A toy claw has its motor in a round lobe at the side of the palm. The lobe's lower end is open after assembly and needs closing for good. That same closure has to stop a small clutch from sliding off the motor's shaft.

Datum is the lobe's lower face, on its centre. The face is about 25.4 mm across, with a 16 mm hole through a 1.8 mm wall. The clutch's stem is 4.9 mm across, lies 3.7 mm off the centre and ends 2 mm inside the face. It may drift outward by 0.5 mm at most. A 9 mm clip on the stem begins 3 mm inside; keep clear of it. The stem turns slowly and pushes with little more than its own weight. The outside gets knocked on floors. 100,000 pieces a year.

I close the hole with a low moulded dome in ABS, 24.8 mm across, so that it stays just inside the lobe's edge, and 3.4 mm high.

A spigot of 15.7 mm centres it in the 16 mm hole and leaves 0.15 mm all round for glue, since it never has to come off. The spigot goes in 1.7 mm, short of the clip at 3 mm.

To hold the clutch, a ring of 6.2 to 8.6 mm diameter stands inside, on the cap's own centre. The stem is 3.7 mm off that centre, so the ring passes under its end whichever way the cap is turned, and the assembler needn't align it. The ring also ends 1.7 mm inside the face, which leaves the stem 0.3 mm of play: it turns freely but can't drift by 0.5 mm. The mould parts at the dome's mouth. Left solid, the dome's rim would be up to 3.4 mm thick, beside a middle of 1.4 mm, so it would cool slowly and sink on the outside. The face that lies on the lobe therefore has a groove from 17.2 to 21.2 mm diameter, 1.3 mm deep, which leaves walls of about 1.4 to 2.1 mm.

CAD program (CadQuery, mm):

```python
"""Lobe cap, drawn upside down: z = 0 is the lobe's lower face, and +Z points out of the lobe."""

import cadquery as cq

CAP_BORE = 16
SLIP_SMALL = dict(seat=7.8, fitted=6)
SHIM = 0.5
CLIP = 0.7
CLIP_COLLAR = 1
HUB_END = SLIP_SMALL["seat"] + SLIP_SMALL["fitted"] + SHIM + CLIP + CLIP_COLLAR
LOBE_R = 13
LOBE_Z = (-18, 25.9)


def turned(corners):
    """A body of revolution from its half section (radius, place along the axis)."""
    return cq.Workplane("XZ").polyline(corners).close().revolve(360, (0, 0, 0), (0, 1, 0))


def round_cap(radius, height, top, seat):
    """A domed cap with a sunk middle; its mouth, of radius seat, is at z = 0."""
    dome = turned([(0, height - 0.7), (top - 1.5, height - 0.7), (top - 1.1, height), (top, height), (radius - 0.05 * height, 0.55 * height), (radius, 0), (0, 0)])
    dome = dome.edges("%CIRCLE").edges(">Z").edges(cq.selectors.RadiusNthSelector(-1)).fillet(0.5)
    dome = dome.edges("%CIRCLE").edges(cq.selectors.RadiusNthSelector(-2)).fillet(0.7 * height)
    return dome.cut(turned([(0, 0), (seat + 0.3, 0), (seat, 0.3), (seat, min(2.7, height - 2.2)), (min(top - 0.5, seat - 0.2), height - 2.1), (0, height - 2.1)]))


def cap_spigot(d):
    return turned([(6.6, 1), (6.7, -1.7), (d / 2 - 0.4, -1.7), (d / 2, -1.3), (d / 2, 1)])


stop = LOBE_Z[0] + HUB_END + 0.3  # a ring keeps the claw's clutch on its shaft

# a groove in the face that lies on the lobe cores the rim out, so that it doesn't sink
groove = turned([(8.6, 0), (8.65, 1.3), (10.55, 1.3), (10.6, 0)]).edges("%CIRCLE").edges(">Z").fillet(0.3)

result = (
    round_cap(LOBE_R - 0.6, 3.4, 10.4, 6.6)
    .union(cap_spigot(CAP_BORE - 0.3))
    .union(turned([(3, 1.6), (3.1, stop), (4.3, stop), (4.4, 1.6)]))
    .cut(groove)
)
```
